Two displacers in a helium refrigerator move as one, and your part joins them. It also carries the smaller one's piston ring and lets gas through to its regenerator.

Zero is the larger displacer's cold face, at mid-stroke; up is colder. The displacers move ±12.5 mm in a fixed cylinder.
- Below zero: a socket 16 mm across and 15 mm deep, with a 4.1 mm cross hole at 8 mm depth for a stainless 4 x 40 mm pin. The pin must not wander.
- Above: the small cylinder's 25 mm bore. Its honed tube begins at 18 mm, and the ring must never leave it.
- Ring: 4 mm wide, for a 20 mm root. The small displacer's end face forms the ring's upper flank.
- That displacer has an M18 x 1 thread, 11 mm deep. A porous disc, 17 mm across, lies 12 mm inside it and must be held down.

Up to 240 N either way, dry helium, about 80 K, 300 a year. Keep it short, because its length adds to the machine's height.

The ring sets the length. At the bottom of the stroke everything sits 12.5 mm lower, so I put the ring's lower flank at 32 mm. It then stops at 19.5 mm, 1.5 mm inside the honed tube.

The part is turned and threaded from 304 bar. That is the pin's own kind of steel, so the press fit stays as made in the cold.

- Tang: 15.9 mm across, 15 mm long, with a cross hole reamed 0.02 mm under the pin. The pin is tight here and loose in the displacer.
- Body: 24 mm, free of the bore by 0.5 mm a side.
- Ring seat: 20 mm across, 4 mm long.
- Thread: M18 x 1 behind a 2 mm relief, then a plain 16.4 mm nose that reaches 12 mm in and holds the disc.

An 8 mm bore carries the gas. It leaves 117 mm² at the pin hole, which 240 N loads to only 2 MPa.

CAD program (build123d, mm):

```python
"""Link."""

from build123d import *

UNDERCUT = 1.6  # thread relief, on the diameter
SLIP = 0.1  # play of the tang in its socket, on the diameter
TIGHT = 0.02  # interference of press fits
BORE_2 = 25
SEAL_W = 4
SEAL_2_ID = 20
THREAD_L = 9
LINK_L, LINK_IN, TANG_D, TANG_L, LINK_BORE = 32, 12, 16, 15, 8
LINK_THREAD = 18
PIN_D = 4
TANG_PIN_AT = 8
UP = (Align.CENTER, Align.CENTER, Align.MIN)


def boss(d, low, high, mode=Mode.ADD):
    with Locations((0, 0, low)):
        Cylinder(d / 2, high - low, align=UP, mode=mode)


def rim(body, d, z):
    return [e for e in body.edges().filter_by(GeomType.CIRCLE)
            if abs(e.radius - d / 2) < 0.01 and (e.arc_center - Vector(0, 0, z)).length < 0.01]


def ease(body, size, *rims):
    """Chamfers the rims (diameter, z)."""
    chamfer([e for d, z in rims for e in rim(body, d, z)], size)


shoulder = LINK_L + SEAL_W
top = shoulder + THREAD_L
with BuildPart() as link:
    boss(TANG_D - SLIP, -TANG_L, 0)
    boss(BORE_2 - 1, 0, LINK_L)
    boss(SEAL_2_ID, 0, shoulder)
    boss(LINK_THREAD - UNDERCUT, 0, top)
    boss(LINK_THREAD, shoulder + 2, top)
    ease(link, UNDERCUT / 2, (LINK_THREAD, top), (TANG_D - SLIP, -TANG_L))
    boss(LINK_THREAD - UNDERCUT, top, shoulder + LINK_IN)  # holds the retainer beyond the thread
    Hole(LINK_BORE / 2)
    with Locations(Location((0, 0, -TANG_PIN_AT), (90, 0, 0))):
        Hole((PIN_D - TIGHT) / 2)

result = link.part
```
